Four jaws driven by one spiral grip the work in a 100 mm chuck on a rotary axis. This is the first of them. Depths are measured back from the chuck's front face.

- Work: round and square stock, 2 to 30 mm, held by the noses. All four must close to 1.5 mm across.
- Guide: a radial slot 15 mm wide. Tongues from 4.025 to 11.975 mm deep narrow it to 9 mm.
- Spiral: ribs 3 mm wide, tops 15.2 mm and floor 18.3 mm deep, 6 mm pitch, between radii 18 and 34.8 mm, growing anticlockwise seen from the front. With the nose at radius 6 mm, ribs are centred at 24 and 30 mm.
- The nose travels from radius 0.75 to 17 mm. The machine table lies 65 mm from the axis.
- The other three have teeth shifted by 1.5 mm steps, so this one must be recognisable.
- Grip 2.5 kN.
- Chips and coolant mist; 1,000 a year.

Small bar decides the nose. It narrows at 45° to a 1.5 mm land, so four jaws can meet around a 1.5 mm square. Shallow grooves cross the land.

The jaw is milled from 16MnCr5, case-hardened for the rubbing teeth and the gripping faces, and ground. The noses are finished last, as a set in their own chuck, so that they close true.

With six teeth at 6 mm pitch, the spiral still drives two of them inward at either end of the travel. Each tooth's outer flank has an 18 mm radius and its inner flank 35 mm, so it passes both the tightest and the widest turn. One full-width tooth alone would carry the grip at about 2,500 / (14.95 x 2.57) = 65 MPa in shear. The nose's bevels cut the first tooth to about 19.2 mm², so that one alone would see 2,500 / 19.2 = 130 MPa, which the hardened steel still bears.

Side grooves 8 mm high run on the guide's tongues with 0.05 mm of play. At 44 mm long, the fully open jaw reaches 61.4 mm at its corners and clears the table by 3.6 mm. Two outward steps can hold rings from inside. A single dot underneath marks it as number one.

The model, in build123d:

```python
"""Jaw 1. x runs outward from the nose, z forward from the tips of the teeth, which lie 18 mm behind the chuck's front face."""

from math import pi
from build123d import *

PLAY = 0.05  # running fits
EDGE = 0.5
JAWS = 4
GUIDE_W = 15
JAW_L = 44
JAW_W = GUIDE_W - PLAY
JAW_NECK = 7
JAW_LAND = 1.5
JAW_EDGE = 0.8
TOOTH_H, JAW_TEETH, FIRST_TOOTH, GROOVE_Z, GROOVE_W = 3, 6, 3, 6, 8
TREAD_Z, STEP_H = 24, 7
JAW_H = TREAD_Z + 2 * STEP_H
RISERS = {False: [(29, 30), (14, 15)], True: [(14, 30), (29, 45)]}  # (place, radius) from the lowest step up; True: reverse jaws
SERRATION_W, SERRATION_H, SERRATION_Z = 1.2, 0.6, (1.5, 4.3)
DOT_D, DOT_DEPTH, DOT_PITCH = 2, 0.4, 3  # one to four dots number each jaw and the floor of its guide
PITCH = 6
RIB_W = 3
TOOTH_PLAY = 0.15
TOOTH_OUTER_R, TOOTH_INNER_R = 18, 35  # the tightest and the widest turn that a jaw's tooth meets
UP = (Align.CENTER, Align.CENTER, Align.MIN)
TOOTH_W, TOOTH_Y = PITCH - RIB_W - TOOTH_PLAY, PITCH / (2 * pi)
BEVEL_L = (JAW_W - JAW_LAND) / 2
NOSE_SERRATIONS = {False: [TREAD_Z + k * STEP_H + z for k in (0, 1) for z in SERRATION_Z], True: [TREAD_Z - STEP_H + z for z in SERRATION_Z]}


def tooth_places(number):
    """Each jaw's teeth lie a quarter pitch beyond those of the one before."""
    return [FIRST_TOOTH + PITCH * (k + (number - 1) / JAWS) for k in range(JAW_TEETH)]


def jaw_dots(number):
    return [(JAW_L - DOT_PITCH + EDGE, (k - (number - 1) / 2) * DOT_PITCH) for k in range(number)]


number = 1
reverse = False

with BuildPart() as jaw:
    with BuildSketch() as plan:
        Polygon((0, -JAW_LAND / 2), (BEVEL_L, -JAW_W / 2), (JAW_L, -JAW_W / 2), (JAW_L, JAW_W / 2), (BEVEL_L, JAW_W / 2), (0, JAW_LAND / 2), align=None)
        chamfer(plan.vertices().group_by(Axis.X)[-1], JAW_EDGE)
    extrude(amount=JAW_H)
    with BuildSketch():
        add(plan.sketch)
        for x in tooth_places(number):
            with BuildSketch(mode=Mode.SUBTRACT):
                with Locations((x + TOOTH_W / 2 - TOOTH_OUTER_R, TOOTH_Y)):
                    Circle(TOOTH_OUTER_R)
                with Locations((x - TOOTH_W / 2 - TOOTH_INNER_R, TOOTH_Y)):
                    Circle(TOOTH_INNER_R, mode=Mode.SUBTRACT)
    extrude(amount=TOOTH_H, mode=Mode.SUBTRACT)
    with Locations(*jaw_dots(number)):
        Cylinder(DOT_D / 2, TOOTH_H + DOT_DEPTH, align=UP, mode=Mode.SUBTRACT)
    with Locations(*[(JAW_L / 2, side * (JAW_NECK + JAW_W) / 2, GROOVE_Z) for side in (1, -1)]):
        Box(JAW_L, JAW_W, GROOVE_W, align=UP, mode=Mode.SUBTRACT)
    for k, (x, r) in enumerate(RISERS[reverse]):
        cuts = [(0, 0, JAW_H)] + [(SERRATION_H, z, SERRATION_W) for z in SERRATION_Z]
        for depth, z, height in cuts:
            with BuildSketch(Plane.XY.offset(TREAD_Z + k * STEP_H + z)), Locations((x - r, 0)):
                if reverse:
                    Circle(r + depth)
                else:
                    Circle(r + JAW_L)
                    Circle(r - depth, mode=Mode.SUBTRACT)
            extrude(amount=height, mode=Mode.SUBTRACT)
    with Locations(*[(0, 0, z) for z in NOSE_SERRATIONS[reverse]]):
        Box(2 * SERRATION_H, JAW_W, SERRATION_W, align=UP, mode=Mode.SUBTRACT)

result = jaw.part
```
